A toy catapult uses one strip in four places: two uprights, and two side by side as the throwing arm between them. It must fit either way round.

Positions are from the M4 pivot axis and the model's centre plane.

- Uprights stand on a deck 82.1 mm below the pivot. Their M4 foot bolts are 19.05 mm from the centre plane and are driven from above with a 4 mm blade.
- The arm's strips overlap at both ends, with the joint faces 82.1 mm and 31.3 mm from the pivot. An M4 bolt on the centre plane closes each end.
- Between the uprights, the pivot carries a 3.2 mm nut at each side and the arm, with 0.5 mm of end play between bare parts, about 0.3 mm once they are coated.
- A rubber band pulls the arm's short end with 5.1 N. An upright carries up to about 210 N mm in the plane of the swing, as the band turns the empty arm back.
- Other holes: M4 on a 12.7 mm grid.
- Handled by children, so no burrs. The shop's tumbler, its cheapest way to deburr, bends long parts with thin walls.
- 80,000 a year.

The end joints call for a bent lug at each end of a flat web. The strip is pressed in a progressive die from DC01 steel, 0.9 mm thick so that it survives tumbling, then powder coated. Nine holes make it 114.3 mm long and 12.7 mm wide.

The stack at the pivot sets the lug's hole. With L from web back to hole, 38.1 - 4L - 6.4 must leave 0.5 mm, so L is 7.8 mm. Both lugs match, so the blade reaches the foot bolt through the upper one.

Overlapping lugs shift the arm's strips by 0.9 mm. Two round 4.4 mm holes would leave 3.5 mm for a 4 mm bolt, so the third hole from each end is 5.3 mm long.

Each lug's round end stops 5.8 mm past its hole, 0.3 mm short of the other strip's inside bend. An upright's foot lug is twisted to 3 x 210 / (12.7 x 0.9²) = 61 MPa; soft DC01 yields in shear at about 80 MPa.

The model, in OpenSCAD:

```openscad
// Long angle strip along y, its back on z = 0, its lugs up; origin in the middle hole, not on the pivot axis.

$fn = 96;

PITCH = 12.7;
LONG_T = 0.9;  // long strips: stiff enough to be tumbled
BEND_R = 0.8;  // inside every bend
HOLE_D = 4.4;  // as punched; 4.3 under the powder coat
STRIP_W = PITCH;
STRIP_TIP = 5.8;  // the lug's hole to its round end
LONG_HOLES = 9;
LUG_HOLE = 7.8;  // back of the web to the lug's hole
WEB_END = PITCH / 2;  // last web hole to the outside of the lug
PIVOT_OFFSET = 2 * PITCH;  // the pivot is in the seventh hole of uprights and arm, two from the middle
PIVOT_SLOT_L = HOLE_D + LONG_T;
holes = LONG_HOLES;
thickness = LONG_T;
tip = STRIP_TIP;
slots = [-PIVOT_OFFSET, PIVOT_OFFSET];

length = (holes - 1) * PITCH + 2 * WEB_END;
height = LUG_HOLE + tip;
eps = 0.01;

// Rounded rectangle standing on the x axis
module rounded_rectangle(w, h, r) {
    translate([0, h / 2])
        offset(r = r)
            square([w - 2 * r, h - 2 * r], center = true);
}

// Slot along y, centred, l long overall
module slot(l, d) {
    hull()
        for (s = [-1, 1])
            translate([0, s * (l - d) / 2])
                circle(d = d);
}

// Web and lugs, seen from the side
module bent_profile() {
    difference() {
        rounded_rectangle(length, 2 * height, BEND_R + thickness);
        translate([0, thickness])
            rounded_rectangle(length - 2 * thickness, 2 * height, BEND_R);
    }
}

// Round-ended lug with its hole, seen from the end
module lug_profile() {
    difference() {
        slot(2 * height, STRIP_W);
        translate([0, LUG_HOLE])
            circle(d = HOLE_D);
    }
}

module web_holes() {
    for (i = [0 : holes - 1])
        translate([0, (i - (holes - 1) / 2) * PITCH])
            circle(d = HOLE_D);
    for (y = slots)
        translate([0, y])
            slot(PIVOT_SLOT_L, HOLE_D);
}

difference() {
    intersection() {
        rotate([90, 0, 90])
            linear_extrude(height = STRIP_W + 2 * eps, center = true)
                bent_profile();
        rotate([90, 0, 0])
            linear_extrude(height = 2 * length, center = true)
                lug_profile();
    }
    translate([0, 0, -eps])
        linear_extrude(height = thickness + 2 * eps)
            web_holes();
}
```
